A robot's head nods ±10° on this frame. With the nodding axis as datum, the neck's fork is 116 mm wide outside, and two pivot pins pass through it: each has a 14 mm shoulder and a 30 mm flange with three M3 clearance holes on a 23 mm circle, the flange faces 130 mm apart. Stop pins of 4 mm diameter stand 8 mm out of the fork on both sides, 19 mm below the axis, and must halt the head at 11°. The head's crown plate, 2 mm thick, lies 116 mm above the axis, with M4 clearance holes in an 84 × 24 mm pattern and a 22 mm cable hole in the middle. One pin drives with up to 2.9 N m, and someone may push the head sideways with 60 N. We need 100 a year.

One strip bent to a U holds both pins and carries the crown plate. It is 4 mm aluminium 5052-H32, laser-cut, which bends at a 4 mm inner radius and is thick enough to tap.

The cheeks are 44 mm wide and 130 mm apart outside, so the pin flanges seat on them, and 3 mm remains to the fork on each side. Holes of 14.5 mm clear the pins' shoulders. M3 threads hold the flanges and M4 threads the crown plate, so neither joint needs nuts.

A sideways push bends the cheeks most at the upper corners: if one pin takes it all, 60 N × 116 mm on a 44 × 4 mm section gives 59 MPa, well within this alloy's strength.

Each cheek ends in a notch 11.3 mm wide. Its flanks meet the stop pin at 19 × sin 11° = 3.6 mm of travel either way. The servo's full torque presses there with 2.9 / 0.019 = 153 N.

CAD program (build123d, mm):

```python
"""Head yoke, drawn where it sits in the robot: z = 0 is the floor, and the nodding axis runs along x at z = 1280 (PITCH_Z)."""

import math
from functools import cache
from build123d import *

ADD = Mode.ADD
CUT = Mode.SUBTRACT
SIDES = (1, -1)
UP = (0, 0, 1)
AHEAD = (0, -1, 0)
BACK = (0, 1, 0)
SCREEN_AT = (0, -146, 960)
SCREEN_LEAN = 17
MONITOR = (328, 188, 32)
TUBE = 25
POST_Y = (-20, 75)
DECK_T = 4
TOP_DECK_Z = 556
TRAY_T = 2
DUCT_Z, PORT_Z = 371, 522  # cable slots in other parts of the robot
FUSE_AT = (-30, 228)
NECK_Z, NECK_T = 1130, 6
NECK_TOP = NECK_Z + NECK_T
GROMMET_AT = (34, 66)
PITCH = 10
PITCH_Z = 1280
YOKE_T, YOKE_X, YOKE_W, PIN_PCD, CROWN_Z, CROWN_T = 4, 61, 44, 23, 1396, 2
PITCH_STOP, PITCH_STOP_PIN, PITCH_STOP_R = PITCH + 1, (4, 16), 19


def sin(degrees):
    return math.sin(math.radians(degrees))


def cos(degrees):
    return math.cos(math.radians(degrees))


def aim(at, way, across=None):
    """A place whose z axis points that way."""
    return Plane(origin=at, x_dir=across, z_dir=way).location


def block(x0, x1, y0, y1, z0, z1, mode=ADD):
    with Locations(((x0 + x1) / 2, (y0 + y1) / 2, (z0 + z1) / 2)):
        Box(abs(x1 - x0), abs(y1 - y0), abs(z1 - z0), mode=mode)


def rod(d, z0, z1, places=((0, 0, 0),), mode=ADD):
    with Locations(*places), Locations((0, 0, (z0 + z1) / 2)):
        Cylinder(d / 2, abs(z1 - z0), mode=mode)


def bore(d, z0, z1, places=((0, 0, 0),)):
    rod(d, z0, z1, places, CUT)


def grid(width, height, x=0, y=0):
    return [(x + i * width / 2, y + j * height / 2) for i in SIDES for j in SIDES]


def circle_of(d, count, first=0):
    return [(d / 2 * cos(first + 360 * k / count), d / 2 * sin(first + 360 * k / count)) for k in range(count)]


def bent(line, thickness, width, plane=Plane.XZ):
    """A strip whose middle runs along this line, bent with an inner radius of one thickness."""
    points = [Vector(p) for p in line]
    ways = [(b - a).normalized() for a, b in zip(points, points[1:])]
    with BuildPart() as strip:
        with BuildSketch(plane) as section:
            edges, corners = {1: [], -1: []}, []
            for point, before, after in zip(points, ways[:1] + ways, ways + ways[-1:]):
                mitre, turn = Vector(UP).cross(before + after) / (1 + before.dot(after)), before.cross(after).Z
                for side in SIDES:
                    edges[side].append(point + mitre * (side * thickness / 2))
                    if abs(turn) > 0.01:
                        corners.append((edges[side][-1], thickness * (1 if turn * side > 0 else 2)))
            Polygon(*edges[-1], *edges[1][::-1], align=None)
            for corner, radius in corners:
                fillet(section.vertices().sort_by_distance(corner)[0], radius)
        extrude(amount=width / 2, both=True)
    return strip.part


def slot(length, width, plane):
    with BuildSketch(plane) as opening:
        SlotOverall(length, width) if length > width else Circle(width / 2)
    return opening.sketch


def cable_way(name):
    place, length, width, sheet = WAYS[name]
    extrude(slot(length, width, Plane(place)), amount=-sheet, mode=CUT)


def at_each(places, points, z=0):
    return [place * Pos(x, y, z) for place in places for x, y in points]


FRONT_TRAY = aim((0, POST_Y[0] - TUBE / 2 - TRAY_T, 0), AHEAD, (1, 0, 0))
REAR_TRAY = aim((0, POST_Y[1] + TUBE / 2 + TRAY_T, 0), BACK, (-1, 0, 0))
SCREEN = aim(SCREEN_AT, (0, -cos(SCREEN_LEAN), sin(SCREEN_LEAN)), (1, 0, 0))
PITCH_ENDS = [aim((0, 0, PITCH_Z), (side, 0, 0), UP) for side in SIDES]
PIN_SCREWS = circle_of(PIN_PCD, 3)
YOKE_SCREWS = grid(84, 24)
WAYS = {
    "port": (FRONT_TRAY * Pos(0, PORT_Z, 0), 130, 26, TRAY_T),
    "duct": (REAR_TRAY * Pos(0, DUCT_Z, 0), 170, 28, TRAY_T),
    "low": (REAR_TRAY * Pos(-45, FUSE_AT[1], 0), 70, 26, TRAY_T),
    "deck": (Pos(0, 68, TOP_DECK_Z + DECK_T), 96, 30, DECK_T),
    "cradle": (SCREEN * Pos(0, 0, -MONITOR[2] - TRAY_T) * Rot(180, 0, 0), 40, 40, TRAY_T),
    "neck": (Pos(*GROMMET_AT, NECK_TOP), 12, 12, NECK_T),
    "crown": (Pos(0, 0, CROWN_Z + CROWN_T), 22, 22, CROWN_T + YOKE_T),
}
PIN_FLANGE = YOKE_X + YOKE_T


@cache
def make_head_yoke():
    x, z = YOKE_X + YOKE_T / 2, CROWN_Z - YOKE_T / 2
    pin, notch = PITCH_Z - PITCH_STOP_R, PITCH_STOP_R * sin(PITCH_STOP) + PITCH_STOP_PIN[0] / 2
    with BuildPart() as yoke:
        add(bent([(-x, pin - 3), (-x, z), (x, z), (x, pin - 3)], YOKE_T, YOKE_W))
        block(-PIN_FLANGE, PIN_FLANGE, -notch, notch, pin - 3, pin + 3, CUT)  # its flanks meet the stop pins
        bore(14.5, YOKE_X, PIN_FLANGE, PITCH_ENDS)
        bore(3, YOKE_X, PIN_FLANGE, at_each(PITCH_ENDS, PIN_SCREWS))
        bore(4, CROWN_Z - YOKE_T, CROWN_Z, YOKE_SCREWS)
        cable_way("crown")
    return yoke.part


result = make_head_yoke()
```
